This wheel bends a robot's wrist: it takes 50 N m at peak from a left-hand, two-start pinion, 14.5 mm in diameter with 4 mm axial pitch, at 20.5:1, in oil, 1,500 a year. It sits on a hub with a 35 mm bore and a 50 mm journal, and must press on a shim ring of 50 to 55 mm whose face is the datum; the hub ends 0.3 mm below it, and a bearing in the bore 3.5 mm below. Above the datum, the pinion's axis passes at 17.25 mm, 20.5 mm off centre; a fixed ring of 61 mm bore reaches 2.5 mm, the housing is 83 mm wide, and a second wheel of 56 mm, on a 25 mm boss, turns inside from 7.5 mm up.

A ratio of 20.5 with two starts means 41 teeth. They lie on the face between radii of 32.5 and 40.5 mm, where the pinion crosses. At the mean radius the peak is 50 / 0.0365 = 1.4 kN.

The neighbours shape the back. A spigot of 34.97 mm, 3 mm long, centres the wheel in the hub and stops 0.5 mm above the bearing. A 54 mm shoulder presses on the shim, so the wheel's screws also clamp the hub's bearings. The 81 mm disc starts 3 mm up, 0.5 mm clear of the fixed ring.

A recess of 65 mm diameter, 5.5 mm deep, lets the second wheel turn inside, and the bore is 26 mm for its boss. Only 1 mm separates that wheel from the recess floor, so the six M4 screws are countersunk. One 4 mm dowel on their 42.5 mm circle can carry the peak alone: 2.4 kN, 187 MPa.

Tempered 42CrMo4 is turned and milled, then nitrided, with no quench to warp the thin disc. Spigot and seat are ground true to the teeth, and the flanks lapped with their pinion.

CAD program (CadQuery, mm):

```python
"""J5 hypoid wheel. Its tooth face is z = 0, 12 mm above the shim's face.
J5_FACE, J5_FLOOR, HUB_END and the screws' heights count from the wrist's centre, 71.5 mm below the shim's face.
"""

from math import atan2, cos, degrees, hypot, pi, radians, sin, sqrt, tan
import cadquery as cq

PLAY = 0.03
SHIM = 0.5  # chosen from 0.2 to 0.8 in steps of 0.01 at assembly, to set preload and backlash


def polar(r, angle):
    return r * cos(radians(angle)), r * sin(radians(angle))


def sign(v):
    return 1 if v > 0 else -1


class Hypoid:
    """A high-ratio hypoid pair: a two-start pinion, and a wheel whose flanks are generated from it. Both are cut in tempered steel, nitrided with no quench, lapped together and kept as a pair."""

    def __init__(self, teeth, pitch, d, inner, outer, offset, starts=2):
        self.teeth = teeth
        self.pitch = pitch
        self.d = d
        self.inner = inner
        self.outer = outer
        self.offset = offset  # negative for a left hand
        self.starts = starts

    @property
    def lead(self):
        return self.starts * self.pitch

    @property
    def mesh(self):
        """How deep the pinion dips into the wheel."""
        return self.pitch / 2

    @property
    def height(self):
        return self.d / 2 - self.mesh


J5_FACE = 83.5
J5_HYPOID = Hypoid(41, 4, 14.5, 32.5, 40.5, -20.5)
J5_BEARING = (50, 65, 7)
J5_FLOOR = 71
J6_SHAFT_BEARING = (15, 35, 11.75)
HUB_END = 71.2
J5_WHEEL_PCD = (J5_BEARING[0] + J6_SHAFT_BEARING[1]) / 2
SCREW_SEAT = 78
SCREW_CLEARANCE = 4.5  # ISO 273
COUNTERSINK = 2.24 * 4
DOWEL = 4
HYPOID_BACKLASH = 0.015

CREST = 1.1
FLANK = 25
WHEEL_CLEARANCE = 0.35
RUN_OUT = 0.7
EDGE = 0.3


def hypoid_flank(pair, r, z, side):
    """The wheel's flank at radius r and height z: the furthest that the thread reaches there while both turn at their ratio.
    The turning thread moves like a rack, which rolls on a circle of teeth x pitch."""
    rolling, below = pair.teeth * pair.pitch / (2 * pi), pair.height - z

    def reach(aside):
        across = abs(pair.offset) + aside
        ahead = sqrt(r * r - across * across)
        half = (CREST + HYPOID_BACKLASH) / 2 + (pair.d / 2 - hypot(aside, below)) * tan(radians(FLANK))
        return side * (atan2(across, ahead) + (ahead - pair.lead * atan2(aside, below) / (2 * pi)) / rolling) + half / rolling
    return cq.Vector(*polar(r, sign(pair.offset) * side * degrees(max(reach(k / 20) for k in range(-60, 61)))), z)


def hypoid_radii(pair, count=7):
    return [pair.inner - RUN_OUT + (pair.outer - pair.inner + 2 * RUN_OUT) * k / (count - 1) for k in range(count)]


pair = J5_HYPOID
spigot = (J6_SHAFT_BEARING[1] - PLAY) / 2
shoulder = J5_FLOOR + SHIM - J5_FACE
seat = SCREW_SEAT - J5_FACE

blank = (
    cq.Workplane("XZ")
    .polyline([
        # up the outside
        (spigot - EDGE, -15), (spigot, -15 + EDGE), (spigot, shoulder),
        (27 - EDGE, shoulder), (27, shoulder + EDGE), (27, -9),
        (pair.outer - EDGE, -9), (pair.outer, -9 + EDGE), (pair.outer, -EDGE), (pair.outer - EDGE, 0),
        # down the bore
        (pair.inner + EDGE, 0), (pair.inner, -EDGE), (pair.inner, seat),
        (13 + EDGE, seat), (13, seat - EDGE), (13, -15 + EDGE), (13 + EDGE, -15),
    ])
    .close()
    .revolve(360, (0, 0, 0), (0, 1, 0))
)

# screw holes and dowel hole
blank = (
    blank.copyWorkplane(cq.Workplane("XY", origin=(0, 0, seat)))
    .polarArray(J5_WHEEL_PCD / 2, 0, 360, 6)
    .cskHole(SCREW_CLEARANCE, COUNTERSINK, 90, depth=SCREW_SEAT - HUB_END + 0.3)
    .pushPoints([polar(J5_WHEEL_PCD / 2, 30)])
    .hole(DOWEL)
)

radii, floor = hypoid_radii(pair), -pair.mesh - WHEEL_CLEARANCE


def section(z):
    a, b = (cq.Edge.makeSpline([hypoid_flank(pair, r, z, side) for r in radii], parameters=radii) for side in (1, -1))
    return cq.Wire.assembleEdges([
        a,
        cq.Edge.makeLine(a.endPoint(), b.endPoint()),
        b,
        cq.Edge.makeLine(b.startPoint(), a.startPoint()),
    ])


gap = cq.Solid.makeLoft([section(floor + (0.1 - floor) * k / 3) for k in range(4)])
gaps = cq.Workplane("XY").polarArray(0, 0, 360, pair.teeth).eachpoint(lambda at: gap.moved(at))

result = blank.cut(gaps)
```
